- Sides and back of a switchgear cabinet that is cooled by free air, in a dusty hall. IP21: no 12.5 mm probe and no falling drops may get in.
- Datum: the lower edge and the middle of the depth. Floor and roof plates, 660 by 420, lie 827 apart; a front frame ends 206 before the middle.
- Right side: an isolator in a 22.5 hole, 110 up and 40 behind the middle. Its block inside reaches up to 150.
- Left side: a cable grommet in a 44 hole, 135 up.
- Back: a panel with switchgear, 20 kg, on four M6 screws, 530 by 660 apart, centred 426 up.
- 100 a year.

Three walls from one sheet save two corner seams: DC01, 1.5 thick, punched flat and folded twice with an inside radius of 2. All holes and louvres are made while it is flat.

Air passes through 64 louvres, two columns of 16 on each side. Each is 80 long and opens 3.5 downward, so drops run past and the probe stays out. Together they open about 165 cm². The lowest stands 185 up, above the isolator's block. At a pitch of 24 there are 12 of flat sheet between them.

The edges are plain, because floor, roof and frame are welded to them and stiffen them. The back has four 6.6 holes for the panel's screws.

The model, in CadQuery:

```python
"""Cabinet shell."""

import cadquery as cq

STAND_L = 660
STAND_W = 420
CAB_L, CAB_W, CAB_H, CAB_T, CAB_R, LID_T, FRAME_T = STAND_L, STAND_W, 835, 1.5, 2, 4, 4
LOUVRE = dict(l=80, w=12, h=5, pitch=24, count=16, z=185, ys=(-108, 96))
CAB_PORT_D, CAB_PORT_Z = 44, 135
ISOLATOR = dict(y=40, z=110)  # in the right side
DOOR_Z = 430
BUTTON_D = 22.5
PANEL_Z = DOOR_Z
PANEL_STUDS = (530, 660)
CLEAR = {3: 3.4, 4: 4.5, 5: 5.5, 6: 6.6, 8: 9, 10: 11, 12: 13.5, 16: 18}


def folded(inset, r):
    """A block from the open front to the back, inset from the cabinet's outside, with its back corners rounded."""
    front = FRAME_T - CAB_W / 2
    return (
        cq.Workplane("XY", origin=(0, front, 0))
        .box(CAB_L - 2 * inset, CAB_W / 2 - inset - front, CAB_H - 2 * LID_T, centered=(True, False, False))
        .edges("|Z and >Y")
        .fillet(r)
    )


def louvre_hood(z):
    l, w, h = LOUVRE["l"] / 2, LOUVRE["w"] / 2, LOUVRE["h"]
    ends = (
        cq.Workplane("XZ")
        .polyline([(-l, z), (l, z), (l - h, z + h), (h - l, z + h)])
        .close()
        .extrude(w, both=True)
    )
    return (
        cq.Workplane("YZ")
        .polyline([(-w, z), (w, z), (-w, z + h)])
        .close()
        .extrude(l, both=True)
        .intersect(ends)
    )


def louvres(s, z):
    """All the hoods of one side."""
    hood = louvre_hood(z).val()
    places = [(s * y, LOUVRE["z"] + k * LOUVRE["pitch"]) for y in LOUVRE["ys"] for k in range(LOUVRE["count"])]
    return (
        cq.Workplane(cq.Plane(origin=(s * CAB_L / 2, 0, 0), xDir=(0, s, 0), normal=(s, 0, 0)))
        .pushPoints(places)
        .eachpoint(lambda loc: hood.moved(loc), useLocalCoordinates=True)
    )


shell = folded(0, CAB_R + CAB_T).cut(folded(CAB_T, CAB_R))
for s in (-1, 1):
    shell = shell.union(louvres(s, 0)).cut(louvres(s, -CAB_T))

port = cq.Workplane("YZ", origin=(-CAB_L / 2, 0, CAB_PORT_Z)).circle(CAB_PORT_D / 2).extrude(10)
isolator = cq.Workplane("YZ", origin=(CAB_L / 2, ISOLATOR["y"], ISOLATOR["z"])).circle(BUTTON_D / 2).extrude(-10)
studs = (
    cq.Workplane("XZ", origin=(0, CAB_W / 2, PANEL_Z - LID_T))
    .rarray(*PANEL_STUDS, 2, 2)
    .circle(CLEAR[6] / 2)
    .extrude(10)
)
shell = shell.cut(port).cut(isolator).cut(studs)

result = shell
```
